The cutting table of a waterjet machine is made of 3 mm slats on edge, 100 mm high, in up to 56 places at 60 mm pitch. This part keeps them upright near one end, outside the jet's reach, and carries the ledge they rest on. It spans 3,534 mm between the tank's end walls and stands on the floor. Heights from the floor: ledge top and slat undersides 617 mm, roof of the notch in each slat 637 mm, slat tops 717 mm. Ribs may meet it at ±465 and ±1,335 mm from the middle. It carries up to 43 kN in all, under water. A loose comb at mid-slat can press each slat from the opposite side. Make 240 a year.

One 5 mm plate of S235, laser-cut, gives all 56 slots in a single setting, so their pitch doesn't depend on welding. The slots are 3.5 mm wide, because a 3 mm slat that is slightly bent or rusty must still drop in. To take out the rattle, they are shifted 0.25 mm left and right by turns; with the opposite shift at mid-slat, each slat is touched on both faces.

The slot floors lie at 636 mm, 1 mm below the slat's notch, so the weight rests on the wide ledge and not on this thin edge. The top is at 692 mm, 25 mm below the work.

Below 412 mm only four legs remain, each 220 mm wide and placed at the ribs. Water and garnet pass between them. The two inner legs take most, about 13 kN each; as a pinned strut 412 mm long, a leg would buckle at about 28 kN.

The model, in CadQuery:

```python
"""Slat comb. Heights here count from the ground under the machine: the tank floor that the comb stands on is at z = 158."""

import cadquery as cq

PLATE = 8
TANK_HALF = 1775
TANK_INSIDE = TANK_HALF - PLATE
FLOOR_Z = 150
RIB_YS = (-1335, -465, 465, 1335)
COMB_T = 5
COMB_Z = (570, 850)
COMB_LEG = 220
SLAT_T = 3
SLAT_H = 100
SLAT_TOP = 875
SLAT_BOTTOM, NOTCH = SLAT_TOP - SLAT_H, (6, 20)
SLAT_PITCH = 60
SLOT_W = 3.5
SLOTS = 56
SLOT_YS = [(k - (SLOTS - 1) / 2) * SLAT_PITCH for k in range(SLOTS)]


def comb_slots(ys, stagger, bottom):
    """The slots stand left and right by turns, and the other way in the middle comb, so that each slat is held without play."""
    shift = stagger * (SLOT_W - SLAT_T) / 2
    return (
        cq.Workplane("XY", origin=(0, 0, bottom))
        .pushPoints([(0, y + shift * (-1) ** k) for k, y in enumerate(ys)])
        .rect(COMB_T, SLOT_W)
        .extrude(SLAT_H)
    )


def make_slat_comb():
    legs = (
        cq.Workplane("XY", origin=(0, 0, FLOOR_Z + PLATE))
        .pushPoints([(0, y) for y in RIB_YS])
        .rect(COMB_T, COMB_LEG)
        .extrude(COMB_Z[0] - FLOOR_Z - PLATE)
    )
    return (
        cq.Workplane("XY", origin=(0, 0, COMB_Z[0]))
        .rect(COMB_T, 2 * TANK_INSIDE)
        .extrude(COMB_Z[1] - COMB_Z[0])
        .union(legs)
        .cut(comb_slots(SLOT_YS, 1, SLAT_BOTTOM + NOTCH[1] - 1))
    )


result = make_slat_comb()
```
